A fixed steel pin, 1.98 mm across, carries two gears of a servo. Its lower end stands in a floor of glass-filled nylon, which is too soft to hold it directly. Design the piece between pin and nylon.

Heights are from the bottom of the recess in the nylon:
- The nylon's surface lies at 1.8 mm.
- A steel pinion, 3.8 mm across its end, turns on the piece's upper face at 2.0 mm, at up to 4,760 rpm in grease.
- A wheel 16 mm across turns with that pinion, its underside at 2.1 mm.
- On one side an 11 mm bearing recess has its axis 10.95 mm away; on the other a 6 mm bore lies 9.15 mm away. Both need a sound nylon wall.
- The pin pushes sideways with about 220 N at stall, and may have 0.02 mm of play.
- 20,000 a year; 0 to 55 °C.

The pin's 220 N on bare nylon would be 220/(2.0 x 1.8) = 61 MPa, enough to let the hole creep and the gears lean. A ring 6.0 mm across brings that down to 220/(6.0 x 1.8) = 20 MPa and still leaves 2.45 mm of nylon to the bearing's recess.

Brass C360 turns cleanly from bar and runs well against a steel pinion, so the upper face serves as the thrust washer. The length of 2.0 mm puts that face 0.2 mm above the nylon, which keeps the wheel clear of the floor. The bore is reamed to 2.00 mm for the pin.

Both ends are alike: a 0.15 mm chamfer outside to start it in the nylon, and one inside for the pin. It can't be fitted the wrong way up.

The part in FreeCAD (millimetres):

```python
"""Centre bush."""

import FreeCAD as App
import Part
from FreeCAD import Vector

LEAD_IN = 0.3
CENTRE_PIN_BORE = 2.0
CENTRE_BUSH_D = 6.0
CENTRE_BUSH_LENGTH = 2.0


def insert_profile(d, length):
    """Radius and height of an insert's outside."""
    r = d / 2
    return [(r - 0.15, 0), (r, 0.15), (r, length - 0.15), (r - 0.15, length)]


# Alike at both ends. The knurl that grips the nylon is left undrawn
r = CENTRE_PIN_BORE / 2
length = CENTRE_BUSH_LENGTH
profile = [
    (r, LEAD_IN / 2),
    (r + LEAD_IN / 2, 0),
    *insert_profile(CENTRE_BUSH_D, length),
    (r + LEAD_IN / 2, length),
    (r, length - LEAD_IN / 2),
]
points = [Vector(x, 0, z) for x, z in profile]
face = Part.Face(Part.makePolygon(points + points[:1]))

result = face.revolve(Vector(0, 0, 0), Vector(0, 0, 1), 360)
Part.show(result)
```
